This is the soft, replaceable end of a 40 mm nominal vacuum gripper for dusty cartons at 0 to 60 °C: it must seal on the work, follow 10 mm of height difference and 10 degrees of slant, and hold 29 N at 50 kPa below atmosphere, with 70 kPa at times. It is pushed by hand, with under 100 N, onto a metal stem whose 15 mm shoulder stops on its flat top; measured down from there, the stem is 10.5 mm across to 4.5 mm, tapers to 9.8 mm at 6 mm, has an 8.7 mm groove from 14.6 to 17.6 mm, then an 11 mm barb, and ends at 20 mm. The joint must be airtight and stand a pull of 58 N. Neighbouring cups are 45 mm apart, the work may lie at most 45 mm below the shoulder, and 50,000 are needed a year.

The piece has to bend easily at the lip and grip hard at the stem, so wall thickness does most of the work. I injection mould it in TPU of 65 Shore A, which stands up to board and stretches enough to strip off a core with folds.

Two folds, 6 mm apart, leave rim gaps of about 6.7 and 5.0 mm, enough for the 10 mm on level work. Their cones and shelves are 1.2 mm thick to stay round under vacuum; the shoulder is 2 mm at its rim, so the neck doesn't sink through the closed folds. The lip thins to 0.25 mm and seals on a flat 0.6 mm wide.

The neck is 18 mm across. Its 10 mm bore is stretched 5% by the stem's land, and that squeeze is the seal. At 15 mm depth a rib 2.2 mm high, with an 8.4 mm throat, drops into the groove with 0.4 mm to spare at each end. Its top slopes at 30 degrees to the axis to let the barb in; its underside is flat to hold it.

The part in CadQuery (millimetres):

```python
"""Cup. One moulding of TPU, 65 Shore A, relaxed: the stem stretches bore and rib. The lip's sealing face lies on z = 0."""

import cadquery as cq
from math import cos, radians, sin

cup_h = 36.3
neck_d = 18
blend_r = 6.5
shoulder_angle = 20
shoulder_wall = 2  # at the rim: it keeps the neck from sinking through the closed folds
lower_crest_d = 34.8
upper_crest_d = 33.2
lower_crest_z = 9.2
fold_pitch = 6
upper_crest_z = lower_crest_z + fold_pitch
cone_angle = 45
shelf_angle = 2
waist_r = 0.6
bead_r = 0.5
bead_wrap = 120  # degrees: the upper bead runs on past its top, and stands proud of the shoulder
bead_blend_r = 0.4
wall = 1.2  # the folds stay round under the holding force, and at their relaxed length to 0.9 bar
crest_inner_r = 0.4
lip_d = 40
lip_edge = 0.25
lip_root_z = 4
lip_dome_r = 40
lip_land = 0.6  # flat that seals on the work
lip_under_z = 3.5  # root of the underside
bore_d = 10
bore_depth = 15
bore_lead = 0.5
lead_angle = 30  # to the axis, at the bore's mouth and on top of the rib
throat_d = 8.4
rib_h = 2.2
roof_flat_d = 11.5  # the barb bears here
floor_z = cup_h - bore_depth
roof_z = floor_z - rib_h


def polar(start, length, angle):
    return (start[0] + length * cos(radians(angle)), start[1] + length * sin(radians(angle)))


def meet(a, angle_a, b, angle_b):
    """Where the line through a at angle_a crosses the line through b at angle_b."""
    across = (b[0] - a[0]) * sin(radians(angle_b)) - (b[1] - a[1]) * cos(radians(angle_b))
    return polar(a, across / sin(radians(angle_b - angle_a)), angle_a)


def corners(first, *others):
    """Selector for a sketch's corners at these (radius, height) points."""
    selector = cq.selectors.NearestToPointSelector((*first, 0))
    for point in others:
        selector = selector + cq.selectors.NearestToPointSelector((*point, 0))
    return selector


lower_bead = (lower_crest_d / 2 - bead_r, lower_crest_z)
upper_bead = (upper_crest_d / 2 - bead_r, upper_crest_z)
lower_cone, upper_cone = polar(lower_bead, bead_r, -90), polar(upper_bead, bead_r, -90)
shelf = polar(lower_bead, bead_r, 90 - shelf_angle)
shoulder = polar(upper_bead, bead_r, bead_wrap)
lower_waist = meet(lower_cone, cone_angle, (0, lip_root_z), 0)
upper_waist = meet(upper_cone, cone_angle, shelf, -shelf_angle)
neck_foot = meet(shoulder, -shoulder_angle, (neck_d / 2, 0), 90)

lower_cone_in, upper_cone_in = polar(lower_cone, wall, cone_angle + 90), polar(upper_cone, wall, cone_angle + 90)
shelf_in = polar(shelf, -wall, 90 - shelf_angle)
shoulder_in = polar(shoulder, -shoulder_wall, 90 - shoulder_angle)
lower_waist_in = meet(lower_cone_in, cone_angle, (0, lip_under_z), 0)
lower_crest_in = meet(lower_cone_in, cone_angle, shelf_in, -shelf_angle)
upper_waist_in = meet(upper_cone_in, cone_angle, shelf_in, -shelf_angle)
upper_crest_in = meet(upper_cone_in, cone_angle, shoulder_in, -shoulder_angle)
throat_top = meet((bore_d / 2, floor_z), 90 - lead_angle, (throat_d / 2, 0), 90)
mouth = (bore_d / 2 + bore_lead, cup_h)
bore_top = meet(mouth, 90 - lead_angle, (bore_d / 2, 0), 90)

# Skin: lip, two folds, shoulder and neck
skin_outline = (
    cq.Workplane("XY")
    .polyline([shoulder, neck_foot, (neck_d / 2, cup_h), (0, cup_h), (0, 0), (lip_d / 2, 0), (lip_d / 2, lip_edge)])
    .radiusArc(lower_waist, -lip_dome_r)
    .lineTo(*lower_cone)
    .threePointArc(polar(lower_bead, bead_r, 0), shelf)
    .lineTo(*upper_waist)
    .lineTo(*upper_cone)
    .threePointArc(polar(upper_bead, bead_r, 0), shoulder)
    .close()
)
skin = (
    cq.Sketch()
    .face(skin_outline.val())
    .vertices(corners(neck_foot)).fillet(blend_r).reset()
    .vertices(corners(lower_waist, upper_waist)).fillet(waist_r).reset()
    .vertices(corners(lower_cone, upper_cone, shoulder)).fillet(bead_blend_r).reset()
)
cup = cq.Workplane("XZ").placeSketch(skin).revolve()

# Vacuum chamber: follows the folds at one wall, under a conical roof
chamber_outline = (
    cq.Workplane("XY")
    .polyline([lower_waist_in, lower_crest_in, upper_waist_in, upper_crest_in,
               (roof_flat_d / 2, roof_z), (0, roof_z), (0, 0), (lip_d / 2 - lip_land, 0)])
    .radiusArc(lower_waist_in, -lip_dome_r)
    .close()
)
chamber = (
    cq.Sketch()
    .face(chamber_outline.val())
    .vertices(corners(lower_waist_in, upper_waist_in)).fillet(waist_r + wall).reset()
    .vertices(corners(lower_crest_in, upper_crest_in)).fillet(crest_inner_r).reset()
)
cup = cup.cut(cq.Workplane("XZ").placeSketch(chamber).revolve())

# Bore and retaining rib, each with a lead-in for the barb
bore = (
    cq.Workplane("XZ")
    .polyline([(0, roof_z), (throat_d / 2, roof_z), throat_top, (bore_d / 2, floor_z), bore_top, mouth, (0, cup_h)])
    .close()
    .revolve()
)
cup = cup.cut(bore)

result = cup
```
